The fixed bearing of a servo motor's shaft lies in an open seat in an aluminium end shield. Something must keep it there. The datum is the bearing's exposed face; distances run outward from it.

- Bearing: outer ring 32 across, with a flat land from 27.5 to 31.4 diameter. The inner ring, 20.4 across, turns.
- A circlip turns with the shaft and sweeps a radius of 10.8.
- Shield: flat face 0.3 below the datum, 51 across, with three M3 threads 7.5 deep on a 41 circle at 0, 120 and 240°.
- An encoder starts 8.5 above the datum.
- Axial load: 133 N outward, lasting. The outer ring may not creep or rattle.
- The clamp must bear on the bearing alone, whatever the depth of the seat within its tolerance.
- Output: 6,000 a year.

A flat plate does this, stamped from S355 in one tool and zinc plated.

Its bore is 27, so it covers the whole land of the outer ring, yet clears the circlip's sweep by 2.7 mm. The body is a 39 mm circle. Three lobes of 5 mm radius carry it out to the screws, with 4 mm fillets where they join, so the outline stays on the shield's 51 mm face.

The plate rests on the bearing and spans the 0.3 mm to the shield, so tightening the screws always clamps the ring. That bends the lobes, which is why the plate is 3.04 thick. At 0.5 N m each M3 screw pulls with about 830 N (0.5 / (0.2 x 0.003)). The three give 2.5 kN against a load of 133 N. With screw heads of 3 mm the stack is 6 mm high and stays clear of the encoder.

The part in CadQuery (millimetres):

```python
"""Bearing retainer."""

from math import cos, hypot, radians, sin
import cadquery as cq

THREADS = {2.5: (0.45, 2.9), 3: (0.5, 3.4), 4: (0.7, 4.5), 5: (0.8, 5.5)}
REAR_BOSS_D = 40
RETAINER_T = 3.04
RETAINER_BORE = 27
RETAINER_CIRCLE = 41
RETAINER_LOBE_R = 5
RETAINER_ANGLES = (0, 120, 240)


def polar(r, angle):
    return r * cos(radians(angle)), r * sin(radians(angle))


RETAINER_HOLES = [polar(RETAINER_CIRCLE / 2, a) for a in RETAINER_ANGLES]

lobes = cq.Workplane("XY").pushPoints(RETAINER_HOLES).circle(RETAINER_LOBE_R).extrude(RETAINER_T)

plate = (
    cq.Workplane("XY")
    .circle(REAR_BOSS_D / 2 - 0.5)
    .extrude(RETAINER_T)
    .union(lobes)
    .edges("|Z")
    .filter(lambda e: abs(hypot(e.Center().x, e.Center().y) - REAR_BOSS_D / 2 + 0.5) < 0.01)
    .fillet(4)
    .faces(">Z")
    .workplane(origin=(0, 0, 0))
    .hole(RETAINER_BORE)
    .pushPoints(RETAINER_HOLES)
    .hole(THREADS[3][1])
)

result = plate
```
